Four coils of one motor phase have to be joined in parallel and brought to one lead. Your part is that conductor.

It lies in an insulating groove of 59.7 mm mean radius, 2.2 mm wide, with a flat floor. Measure angles from the lead, anticlockwise seen from the open side of the groove. The coil ends, 1.3 mm wire, are soldered along the top of the conductor at 67 to 74, 157 to 164, 247 to 254 and 337 to 344 degrees. The lead, 3.6 mm over its insulation, crosses the groove's walls, which end 3.3 mm above the floor, and is wrapped and soldered to your part above them.

Epoxy covers everything up to 7.5 mm above the floor. The phase carries 23.8 A continuously and 56 A for short peaks, at class F temperatures. One per motor, 6,000 a year.

The conductor follows a groove and carries current, so bare round copper wire does it, rolled to a ring and bent once. Groove and epoxy insulate it, and bare copper solders without stripping. Stamping a ring from sheet would waste its middle.

The wire is 2 mm thick and drops into the 2.2 mm groove. Between the lead and the first coil it carries the whole phase current: 23.8 / 3.14 = 7.6 A/mm². After each coil the current falls by a quarter, and the resin takes up the heat.

The arc spans 345 degrees. It runs about 3 degrees past the last joint and leaves a gap before its own start.

At the start the wire turns upward in a 2 mm bend and forms the post for the lead. The post ends 5.5 mm above the wire's centre, or 6.5 mm above the floor: 3.2 mm over the walls and 1 mm under the resin's surface.

CAD program (build123d, mm):

```python
"""Link ring V. z runs from the wire's centre, 1 mm above the groove's floor, toward the open side.
The arc begins on +x; the post for the lead stands 1.9 degrees before it."""

from build123d import *

CARRIER_WALL = 1.4
LINK_D, LINK_ARC, LINK_GROOVE = 2, 345, 2.2
LINK_R = {name: 52.5 + (LINK_GROOVE + CARRIER_WALL) * k for k, name in enumerate(("star", "W", "V", "U"))}
LINK_POST, LINK_BEND = 5.5, 2  # a phase ring's end stands up as the post for its lead
link = "V"

radius = LINK_R[link]
with BuildPart() as ring:
    with BuildSketch(Plane.XZ) as section, Locations((radius, 0)):
        Circle(LINK_D / 2)
    revolve(axis=Axis.Z, revolution_arc=LINK_ARC)
    if link != "star":
        with BuildLine(Plane.YZ.offset(radius)):
            JernArc((0, 0), (-1, 0), LINK_BEND, -90)
            Line((-LINK_BEND, LINK_BEND), (-LINK_BEND, LINK_POST))
        sweep(section.sketch)

result = ring.part
```
